- Seals the front service hatch of an outdoor vehicle under a flat 4 mm aluminium panel; IP55.
- Datum: x forward from the middle axle, y from the centreline.
- Panel: x 643 to 820, y ±353. Hatch: x 668 to 800, y ±300.
- Twelve M5 screws: at x 655 and 810, each at y 0, ±162.5 and ±325; and at x 732.5, y ±325.
- Each screw has a round spacer, 10 mm across and 2 mm high, which sets the gap between deck and panel.
- The panel comes off for service, and the spacers should not drop into the hatch.
- The panel is thin, so the seal must not push hard.
- 100 a year.

With a gap fixed at 2 mm and a thin panel above, the seal has to be soft. Solid rubber squeezed enough to follow an uneven welded deck would lift the panel between screws. Closed-cell foam 3 mm thick, squeezed by a third, takes up more unevenness at a much lower pressure.

The gasket is one closed frame cut from sheet, with no joints to leak. Its outside follows the panel and its window follows the hatch, with 8 mm corner radii. That leaves strips of 25 mm behind the hatch, 20 mm ahead of it and 53 mm at the sides.

The screw holes are 9.6 mm for 10 mm spacers. The foam grips the spacers, so they stay in place when the panel is lifted. At the narrow front strip 5.2 mm of foam remains on each side of a hole, and the seal runs on unbroken. Laser cutting needs no die, which suits 100 pieces a year.

The model, in CadQuery:

```python
"""Nose gasket. Its origin is on the centreline, 731.5 mm ahead of the middle axle, at the foam's underside; x is forward and z up."""

import cadquery as cq

SIDES = (-1, 1)  # right, left
HATCH = (668, 800, 300)  # from, to, half width
BROW_X = (822, 868)
FOAM_T = 3
NECK_Y, SEAM_X = 353, 642
PANEL_X = (SEAM_X + 1, BROW_X[0] - 2)
NOSE_SCREW_X, NOSE_SCREW_Y = (655, 810), 325
# close round the hatches, so that foam at 80 kPa bows no panel more than 0.2 of its 1 mm squeeze
SUNK_SCREWS = [(x, s * NOSE_SCREW_Y / 2) for x in NOSE_SCREW_X for s in SIDES] + [(sum(NOSE_SCREW_X) / 2, s * NOSE_SCREW_Y) for s in SIDES]
BUTTON_SCREWS = [(x, k * NOSE_SCREW_Y) for x in NOSE_SCREW_X for k in (-1, 0, 1)]
PANEL_SCREWS = SUNK_SCREWS + BUTTON_SCREWS
SPACER_D, FOAM_GRIP = {4: 8, 5: 10}, 0.96  # round spacers, by their screw; the foam's holes are so much smaller, and keep them

middle = sum(PANEL_X) / 2
x0, x1, y = HATCH

hatch = (
    cq.Workplane("XY")
    .center((x0 + x1) / 2 - middle, 0)
    .rect(x1 - x0, 2 * y)
    .extrude(FOAM_T)
    .edges("|Z")
    .fillet(8)
)

gasket = (
    cq.Workplane("XY")
    .rect(PANEL_X[1] - PANEL_X[0], 2 * NECK_Y)
    .extrude(FOAM_T)
    .edges("|Z")
    .fillet(3)
    .cut(hatch)
)

screw_holes = (
    cq.Workplane("XY")
    .pushPoints([(sx - middle, sy) for sx, sy in PANEL_SCREWS])
    .circle(FOAM_GRIP * SPACER_D[5] / 2)
    .extrude(FOAM_T)
)

result = gasket.cut(screw_holes)
```
